Twelve slots in a motor's stator each need insulation between steel core and copper winding: 360,000 pieces a year.

The slot, measured from the motor's axis along its centreline, is 63 long. Its mouth is 2.8 wide at 18.6. Behind the mouth it is 5.0 wide at 19.4, and widens straight to 12.3 at 32.9. The bottom is a shallow V to about 34.3, rounded to R8. The other corners are R0.6.

At each end sits a plastic insulator with a 1.2 thick plate, cut with the same slot. A winding needle 2.2 wide passes through the mouth and lays 0.8 mm enamelled wire. The liner must stay put while it does so, and take as little room from the copper as it can.

200 V in service, 1500 V at test, winding at 110 °C, class B.

A thin film takes the least copper room. Polyester of 0.25 mm suits class B, and even at a cautious 20 kV/mm it holds 5 kV, well above the 1500 V test. It is also stiff enough to be pushed in.

Each liner is a plain rectangle cut on a steel-rule die and creased hot to the slot's outline, so it springs against the walls.

Its two edges fold inward behind the tooth tips as lips of 1.2 mm. They keep the wire off the tips and hold the liner in the slot. They end level with the mouth, which stays about 2.8 open for the 2.2 needle.

The length is 65.4, the core plus both 1.2 plates. The film so passes the core's sharp end edges and leaves no bare joint between liner and insulator.

The model, in build123d:

```python
"""Slot liner."""

import math
from build123d import *

SLOTS = 12
STACK = 63
TOOTH_W = 5.2
NECK_X = 19.4
YOKE_X = 33.4
SLOT_MOUTH = 2.8
TIP_X = 18.6
SLOT_R = 0.6
SLOT_BOTTOM_R = 8
HALF_PITCH = 180 / SLOTS
LINER_T, LINER_LIP = 0.25, 1.2
CHEEK_T = 1.2


def slot_corners():
    """One flank of a slot that lies along x: the tooth tip, its neck, the yoke corner and the slot's bottom."""
    flank = [Vector(x, -TOOTH_W / 2).rotate(Axis.Z, HALF_PITCH) for x in (NECK_X, YOKE_X)]
    return [(TIP_X, SLOT_MOUTH / 2), *((p.X, p.Y) for p in flank), (YOKE_X / math.cos(math.radians(HALF_PITCH)), 0)]


def liner_path():
    """The slot liner's outer face, from lip to lip, with sharp corners."""
    tip, neck, corner, bottom = (Vector(*p) for p in slot_corners())
    flank = [neck + (tip - neck).normalized() * LINER_LIP, neck, corner]
    return [*(Vector(p.X, -p.Y) for p in flank), bottom, *flank[::-1]]


LINER_RADII = (SLOT_R, SLOT_R, SLOT_BOTTOM_R, SLOT_R, SLOT_R)

with BuildPart() as liner:
    with BuildSketch():
        with BuildLine():
            FilletPolyline(*liner_path(), radius=LINER_RADII)
            offset(amount=LINER_T, side=Side.LEFT)
        make_face()
    extrude(amount=STACK + 2 * CHEEK_T, dir=(0, 0, 1))

result = liner.part
```
